A stirrer head hangs from a laboratory stand on one arm, which must also fold beside the head for storage. Distances in mm from the arm's pivot.

- Stand end: clamps accept round bar of 12 to 13 and need 40 of full diameter. The clamp's face must be at least 142 away.
- Head end: two steel lugs, 13 wide and about 5 apart, are squeezed together by a 1/4-20 carriage bolt (6.35). Its square neck, 9.1 across corners, stands 0.5 proud of one lug's inner face.
- Friction between lugs and arm holds the angle against 3.7 N m.
- The motor's body, 84 in diameter, has its axis 58 away and its front end 9 ahead of the pivot. A chuck, 18.3 across corners, projects from it on that axis to 71.5 ahead of the pivot, and must not be struck when the arm is folded in.
- Load: 27 N acting 58 beyond the pivot, and 20 N acting 108 beyond it.
- Folded, it may reach 240.
- Wiped with ethanol. 3,000 a year.

One bar can do it all if its end is flattened, which saves a welded or screwed eye. I take 12.7 mm mild steel, ductile enough to be pressed flat, and plate it.

The bar runs 205 mm from the pivot. After a 2.5 mm chamfer and 40 mm of grip, the clamp's face is 162 mm away. The moment there is 27 x 0.22 + 20 x 0.27 = 11.3 N m, or 56 MPa, which S235 carries easily.

The end is pressed to 5.1 mm to fit between the lugs. The metal spreads to about 25 mm and is trimmed to a rounded eye, 20.6 mm wide at the pivot and 22.2 mm at a shoulder about 14 mm from it. When the arm is folded in, that shoulder meets the motor's body before the bar reaches the chuck. The hole is 6.5 mm, countersunk to 10.5 mm on one side so that the bolt's square neck doesn't catch as the arm turns.

The part in FreeCAD (millimetres):

```python
"""Support rod."""

import math

import FreeCAD as App
import Part
from FreeCAD import Vector

ROD_D, ROD_L, ROD_CHAMFER, ROD_HOLE = 12.7, 205, 2.5, 6.5  # 1/2 inch; fits a bosshead for rod 12
NECK_SINK = 10.5  # clears the bolt's square neck
EYE_T, EYE_W, EYE_END, EYE_FLAT, EYE_RAMP = 0.4 * ROD_D, 19.5, 9.5, 13.5, 1.2 * ROD_D
HEEL_X, HEEL_W = 17, 22.5  # the eye's shoulder meets the motor's body before the rod reaches the chuck


def rounded_polygon(points, radii):
    """A closed wire through the points, with a radius for each corner (0 keeps it sharp)."""
    corners = []
    for i, (point, radius) in enumerate(zip(points, radii)):
        a = (points[i - 1] - point).normalize()
        b = (points[(i + 1) % len(points)] - point).normalize()
        half = a.getAngle(b) / 2
        setback = radius / math.tan(half)
        middle = point + (a + b).normalize() * (radius / math.sin(half) - radius)
        corners.append((point + a * setback, middle, point + b * setback))
    edges = []
    for i, (start, middle, end) in enumerate(corners):
        edges.append(Part.LineSegment(corners[i - 1][2], start).toShape())
        if radii[i] > 0:
            edges.append(Part.Arc(start, middle, end).toShape())
    return Part.Wire(edges)


def rounded_rectangle(x, width, height, radius):
    """A rounded rectangle across the rod at x."""
    y, z = width / 2, height / 2
    points = [Vector(x, -y, -z), Vector(x, y, -z), Vector(x, y, z), Vector(x, -y, z)]
    return rounded_polygon(points, [radius] * 4)


def eye_outline():
    """The trimmed edge of the rod's flattened end."""
    neck, half = EYE_FLAT + EYE_RAMP, ROD_D / 2 + 0.1
    side = [(neck + 1, half), (neck - 4, half), (HEEL_X, HEEL_W / 2), (-EYE_END, EYE_W / 2)]
    points = side + [(x, -y) for x, y in side[::-1]]
    return rounded_polygon([Vector(x, y, 0) for x, y in points], [0, 10, 10, 9, 9, 10, 10, 0])


outline, spread = eye_outline(), 1.96 * ROD_D
neck_x = EYE_FLAT + EYE_RAMP

# flattened end and its ramp up to the round rod
flat = rounded_rectangle(EYE_FLAT, spread, EYE_T, 0.1)
ramp_end = rounded_rectangle(neck_x, ROD_D - 0.1, ROD_D - 0.1, ROD_D / 2 - 0.1)
eye = Part.makeLoft([flat, ramp_end], True, True)
eye = eye.fuse(Part.Face(flat).extrude(Vector(-(EYE_FLAT + EYE_END + 1), 0, 0)))
trim = Part.Face(outline).translated(Vector(0, 0, -ROD_D)).extrude(Vector(0, 0, 2 * ROD_D))
eye = eye.common(trim)

# round rod, chamfered at its far end
rod = Part.makeCylinder(ROD_D / 2, ROD_L - neck_x, Vector(neck_x, 0, 0), Vector(1, 0, 0))
rod = rod.makeChamfer(ROD_CHAMFER, [e for e in rod.Edges if e.CenterOfMass.x > ROD_L - 0.01])
rod = rod.fuse(eye).removeSplitter()

# bolt hole, countersunk from below
rod = rod.cut(Part.makeCylinder(ROD_HOLE / 2, 2 * ROD_D, Vector(0, 0, -ROD_D)))
rod = rod.cut(Part.makeCone(NECK_SINK / 2, 0, NECK_SINK / 2, Vector(0, 0, -EYE_T / 2)))

result = rod
Part.show(result)
```
